Three small gearboxes in each robot share this gear, so we need 180,000 a year. It takes the motor's speed down and passes it on.

Heights are from the motor's seat. It turns on a fixed 2 mm steel pin between two thrust faces, 5.4 mm in diameter, at 2.8 and 13.6 mm.

- Input: acetal pinion, module 0.5, 12 teeth, 20°, profile shift +0.35, at heights 3.2–8.6, 14.0 mm away.
- Output: acetal gear, module 0.6, profile shift −0.35, at heights 8.8–12.8. It has 50 teeth at 18.6 mm, or 36 teeth at 14.4 mm.

The motor runs at up to 9,500 rpm and gives 0.016 N m at most. The case is closed and greased, but fine dust can get in. Noise matters, because people are in the room.

The centre distances settle the teeth: 44 at module 0.5 for the input and 12 at module 0.6 for the output. Both mating gears are acetal, so this one is PA6, which wears less against acetal than acetal does against itself.

Twelve teeth at 20° would be undercut without a shift of at least 5/17 = 0.29. The small gear has +0.35, and the large one −0.35 to suit its pinion.

The load is 0.016 x 3.67 x 0.9 = 0.053 N m, or 15 N at the small gear's teeth. Over 4 mm of face that is about 20 MPa at the root. That leaves out the notch, and PA6 cracks from sharp corners. So both gears have a root radius of 0.15 mm, with which the notch raises the stress about 1.4 times, to 28 MPa. The radius fits in the 0.15 mm or more that the mating teeth leave free at their tips.

The large gear is 4 mm wide, and its web is cored to 2 mm so that the rim cools evenly and stays round. The small gear runs on to 13.4 mm and is its own spacer. A short hub starts at 2.9 mm, which leaves 0.3 mm of end play. The bore is 2.15 mm.

CAD program (CadQuery, mm):

```python
"""First cluster."""

import math
import cadquery as cq

STAGES = (0.5, 12, 44), (0.6, 12, 50), (0.8, 12, 48)  # module, teeth of pinion and wheel
TOOTH_SHIFT, BACKLASH = 0.35, 0.12
ROOT_R = 0.15  # rounds the corners at the feet of the teeth, below the reach of the mating tips
CASE_H = 14.5
PLANE_A = 4
FACE_W = 4
GEAR_SEAT, GEAR_TOP = 2.8, 13.6  # thrust faces in case and cover


def polar(radius, angle):
    return radius * math.cos(math.radians(angle)), radius * math.sin(math.radians(angle))


def pitch_r(module, teeth):
    return module * teeth / 2


def gear_outline(module, teeth, shift):
    """Involute teeth of 20 degrees; one tooth points along +x."""
    pressure, pitch = math.radians(20), pitch_r(module, teeth)
    base, root, tip = pitch * math.cos(pressure), pitch - module * (1.25 - shift), pitch + module * (0.95 + shift)
    thick = module * (math.pi / 2 + 2 * shift * math.tan(pressure)) - BACKLASH / 2

    def half(r):
        roll = math.acos(min(base / r, 1))
        return math.degrees(thick / 2 / pitch + math.tan(pressure) - pressure - math.tan(roll) + roll)

    radii = (root, (root + tip) / 2, tip)
    outline = cq.Workplane("XY").moveTo(*polar(root, -half(root)))
    for k in range(teeth):
        turn = 360 * k / teeth
        rise, fall = ([polar(r, turn + way * half(r)) for r in radii] for way in (-1, 1))
        outline = (
            outline.threePointArc(rise[1], rise[2])
            .lineTo(*fall[2])
            .threePointArc(fall[1], fall[0])
            .lineTo(*polar(root, turn + 360 / teeth - half(root)))
        )
    face = cq.Face.makeFromWires(outline.close().val())
    corners = [corner for corner in face.Vertices() if math.hypot(corner.X, corner.Y) < pitch]
    return face.fillet2D(ROOT_R, corners).outerWire()


def toothed(module, teeth, shift, z0, z1):
    outline = gear_outline(module, teeth, shift)
    return cq.Workplane("XY").add(outline).toPending().extrude(z1 - z0).translate((0, 0, z0))


def cylinder(d, z0, z1):
    return cq.Workplane("XY", origin=(0, 0, z0)).circle(d / 2).extrude(z1 - z0)


def gear_wheel(module, teeth, z):
    """A toothed rim on a web, cored from below."""
    rim = toothed(module, teeth, -TOOTH_SHIFT, z, z + FACE_W)
    return rim.cut(cylinder(module * teeth - 9 * module, z, z + FACE_W / 2))


gear = (
    gear_wheel(STAGES[0][0], STAGES[0][2], PLANE_A)
    .union(toothed(*STAGES[1][:2], TOOTH_SHIFT, PLANE_A + FACE_W, GEAR_TOP - 0.2))
    .union(cylinder(5.4, GEAR_SEAT + 0.1, PLANE_A + FACE_W / 2))
    .cut(cylinder(2.15, 0, CASE_H))
)

result = gear
```
